- Carries a motor's driver board inside a plastic housing and takes its heat, up to about 15 W, to the motor below. Four a drone, 12,000 a year.
- Datum: the motor's mounting face (z 0) and shaft axis.
- Motor: four M3 threads on 24 x 13 mm; a pilot 19 mm across and 1 high; a shaft of 8 mm that ends at z 3.1, with a 12 mm clip up to z 1.8. Thrust 53 N, upward.
- Housing floor: 3 mm of plastic on the motor's face. Room above it: 20.6 mm wide, x -24.5 to 26. Two cheeks narrow it to 19.1 mm at x 0.2 to 5.5, and from x 21.7 its sides close in to 15.6 mm at the front end.
- Board: underside at z 7.5, M2 screws at x -20.5 and 21.5. Its hot area, x -2.5 to 6.5 and 12.4 wide, has a 0.5 mm thermal pad.
- Three motor leads come up at x 15.3, in a silicone sleeve 6.9 mm across that ends at z 4.5.

The job is a short metal path from board to motor, so I choose 6061 and mill it: the plate has steps on both sides and a bore that must clear a turning shaft.

A boss of 36 x 18.6 mm goes right through the 3 mm plastic floor and lands on the motor. The four screws clamp metal to metal and cannot loosen as the plastic creeps. Above it a 1.5 mm flange overlaps the floor at both ends and holds the housing.

A pedestal of 9 x 12.4 mm rises to z 7 and leaves 0.5 mm for the pad. With a pad of 6 W/mK, 15 W costs about 11 K there. Two posts at the ends carry the board.

The underside is stepped: 19.05 mm for the pilot, 13 for the clip and 9 for the shaft. A 7 mm hole passes the leads, and pockets in the flange clear the screw heads.

The model, in FreeCAD:

```python
"""Driver plate. The motor's mounting face, the brief's z 0, lies at z -26 here (POD_BOTTOM); x, y and the way up are the same."""

import math
import FreeCAD as App
import Part
from FreeCAD import Vector

CLEAR = {2: 2.4, 2.2: 2.6, 2.5: 2.9, 2.9: 3.4, 3: 3.4, 4: 4.5}  # clearance holes
POD_BOTTOM = -26
POD_FLOOR = -23
DRIVER_Z = -18.5
DRIVER_T = 1.2
DRIVER_HOLES = [(-20.5, 0), (21.5, 0)]
PHASE_X = 15.3
DRIVER_OUTLINE = [(-23.5, -9.3, 2), (22, -9.3), (24.5, -6.8), (24.5, 6.8), (22, 9.3), (-23.5, 9.3, 2)]
HEAT_BOSS, HEAT_FLANGE, PEDESTAL, HEAT_PAD = (-16, 20, -9.3, 9.3), 1.5, (-2.5, 6.5, -6.2, 6.2), 0.5  # the plate that takes the driver's heat to the motor's base
BASE_PILOT = 19
BASE_TOP = -25
MOTOR_HOLES = [(x, y) for x in (-12, 12) for y in (-6.5, 6.5)]
B688 = (8, 10.6, 16, 5)
SHAFT_TOP = -22.9
CLIP_Z = -24.9
PHASE_BORE = 7


def outline(points, z):
    """A face at height z through (x, y) corners; (x, y, r) rounds that corner."""
    corners = [Vector(p[0], p[1], z) for p in points]
    ends, arcs = [], []
    for i, p in enumerate(points):
        corner = corners[i]
        r = p[2] if len(p) > 2 else 0
        if not r:
            ends.append((corner, corner))
            arcs.append(None)
            continue
        back = (corners[i - 1] - corner).normalize()
        ahead = (corners[(i + 1) % len(corners)] - corner).normalize()
        half = back.getAngle(ahead) / 2
        start = corner + back * (r / math.tan(half))
        end = corner + ahead * (r / math.tan(half))
        middle = corner + (back + ahead).normalize() * (r / math.sin(half) - r)
        ends.append((start, end))
        arcs.append(Part.Arc(start, middle, end).toShape())
    edges = []
    for i, arc in enumerate(arcs):
        if arc:
            edges.append(arc)
        edges.append(Part.LineSegment(ends[i][1], ends[(i + 1) % len(ends)][0]).toShape())
    return Part.Face(Part.Wire(edges))


def oblong(u0, u1, v0, v1, r=0):
    return [(u0, v0, r), (u1, v0, r), (u1, v1, r), (u0, v1, r)]


def prism(points, start, end):
    return outline(points, start).extrude(Vector(0, 0, end - start))


def block(x0, x1, y0, y1, z0, z1, r=0):
    return prism(oblong(min(x0, x1), max(x0, x1), min(y0, y1), max(y0, y1), r), z0, z1)


def rounds(points, d, z0, z1):
    """A cylinder at each (x, y), from z0 up to z1."""
    return [Part.makeCylinder(d / 2, z1 - z0, Vector(x, y, z0)) for x, y in points]


AXIAL = [(0, 0)]


def make_driver_plate():  # the motor's screws clamp it to the motor's base, metal to metal, and its flange holds the housing's floor
    top, pilot = POD_FLOOR + HEAT_FLANGE, BASE_TOP + 0.1
    driver_top = DRIVER_Z + DRIVER_T
    plate = block(*HEAT_BOSS, POD_BOTTOM, POD_FLOOR, 2)
    plate = plate.multiFuse([
        prism(DRIVER_OUTLINE, POD_FLOOR, top),
        block(*PEDESTAL, top, DRIVER_Z - HEAT_PAD, 1),
        *rounds(DRIVER_HOLES, 4.6, top, DRIVER_Z),
    ]).removeSplitter()

    cuts = []
    for x, y in MOTOR_HOLES:  # room for the screws' heads
        cuts.append(block(x - 3.1, x + 3.1, y - math.copysign(3.1, y), 3 * y, POD_FLOOR, top, 3))
    cuts += rounds(AXIAL, BASE_PILOT + 0.05, POD_BOTTOM, pilot)
    cuts.append(block(-3.5, 3.5, -10, 10, POD_BOTTOM, pilot))
    cuts += rounds(AXIAL, 13, pilot, CLIP_Z + 1.1)
    cuts += rounds(AXIAL, B688[0] + 1, pilot, SHAFT_TOP + 0.4)
    cuts += rounds(MOTOR_HOLES, CLEAR[3], POD_FLOOR - 4, POD_FLOOR)
    cuts += rounds([(PHASE_X, 0)], PHASE_BORE, top - 5, top)
    cuts += rounds(DRIVER_HOLES, 2, driver_top - 7, driver_top)
    for tool in cuts:
        plate = plate.cut(tool)
    return plate.removeSplitter()


result = make_driver_plate()
Part.show(result)
```
